The motor of a shaker stands upright in the machine bay and drives a crankshaft by a V-belt. This part holds it and lets the belt be tensioned. Datum: the steel floor under the motor's axis; y points away from the crankshaft.

- Motor: 86 mm square, 90 long, 2.6 kg, shaft upward. Its top face is 126.2 mm above the floor, with a 73 mm pilot 2 mm high and four M5 threads at x and y ±34.8.
- Its pulley begins 135.9 mm above the floor.
- Two M6 studs rise from the floor at (76, -10) and (106, 10).
- Travel: 23 mm toward the crankshaft to lay the belt on, 13 mm away to tighten it.
- The belt pulls toward -y, 156 mm up; its driving share is 0.64 N m / 28 mm = 23 N.
- A condensing unit starts at y 80.
- Nuts must be reachable with the motor in place.
- Yearly need: 600.

The motor hangs under a plate, with its shaft through it, and one leg beside the motor carries the plate. I laser-cut this from 4.76 mm S235, bend it twice to a Z and powder coat it.

The leg stands parallel to the belt's pull, so the pull loads it along its 92 mm width and not across the sheet. It is 9 mm from the motor. That keeps the 6 mm inside bend off the motor's edge, with 3 mm to spare.

The foot turns away from the motor, so a spanner can get at both nuts. Its two slots are 6.6 mm wide and 36 mm between end centres, which is the 23 and 13 mm of travel. They lie 30 mm apart and keep the motor square as it slides.

A 73.5 mm hole centres the pilot, and four 5.5 mm holes take the motor's screws. The plate's top is at 131 mm, 4.9 below the pulley.

The part in FreeCAD (millimetres):

```python
"""Motor bracket."""

import FreeCAD as App
import Part
from FreeCAD import Vector

BOTH = (-1, 1)
BOTTOM = 54
BASE_T = 4.76
BASE_Z = BOTTOM + BASE_T
MOTOR_Z = 185
MOTOR_P = 69.6
MOTOR_PILOT = 73
SLACKEN, TAKE_UP, STUD_SLOT = 23, 13, 6.6  # the bracket's travel, to ISO 155
BRACKET_SLOTS = [Vector(76, -10, 0), Vector(106, 10, 0)]
MOTOR_HOLES = [Vector(x * MOTOR_P / 2, y * MOTOR_P / 2, 0) for x in BOTH for y in BOTH]


def folded(start, end, points, t, r):
    """Bent sheet from start to end along Y. The points (x, z) give one face; the metal lies to their left, and r is the inside radius."""
    points = [Vector(x, start, z) for x, z in points]
    left = [Vector(a.z - b.z, 0, b.x - a.x).normalize() for a, b in zip(points, points[1:])]
    other = [p + (m + n) * (t / (1 + m.dot(n))) for p, m, n in zip(points, left[:1] + left, left + left[-1:])]
    section = Part.Face(Part.makePolygon(points + other[::-1] + points[:1]))
    strip = section.extrude(Vector(0, end - start, 0))
    for k in range(1, len(points) - 1):
        outer, inner = (points[k], other[k]) if left[k - 1].cross(left[k]).y < 0 else (other[k], points[k])
        for corner, radius in ((outer, r + t), (inner, r)):
            edges = [e for e in strip.Edges
                     if all(abs(v.X - corner.x) < 1e-4 and abs(v.Z - corner.z) < 1e-4 for v in e.Vertexes)]
            strip = strip.makeFillet(radius, edges)
    return strip


def holes(piece, places, d, reach=10):
    """The piece with a round hole at each place."""
    return piece.cut([Part.makeCylinder(d / 2, 2 * reach, place - Vector(0, 0, reach)) for place in places])


def slot_cutter(place):
    """The stud's slot along Y, from TAKE_UP before the place to SLACKEN past it."""
    r = STUD_SLOT / 2
    x, low, high = place.x, place.y - TAKE_UP, place.y + SLACKEN
    a, b = Vector(x + r, low, 0), Vector(x + r, high, 0)
    c, d = Vector(x - r, high, 0), Vector(x - r, low, 0)
    outline = Part.Wire([
        Part.LineSegment(a, b).toShape(),
        Part.Arc(b, Vector(x, high + r, 0), c).toShape(),
        Part.LineSegment(c, d).toShape(),
        Part.Arc(d, Vector(x, low - r, 0), a).toShape(),
    ])
    return Part.Face(outline).extrude(Vector(0, 0, BASE_T))


top = MOTOR_Z - BASE_Z
bracket = folded(-46, 46, [(-46, top), (52, top), (52, 0), (124, 0)], BASE_T, 6)
bracket = holes(bracket, [Vector(0, 0, top)], MOTOR_PILOT + 0.5)
bracket = holes(bracket, [Vector(0, 0, top) + hole for hole in MOTOR_HOLES], 5.5)
bracket = bracket.cut([slot_cutter(slot) for slot in BRACKET_SLOTS])

result = bracket
Part.show(result)
```
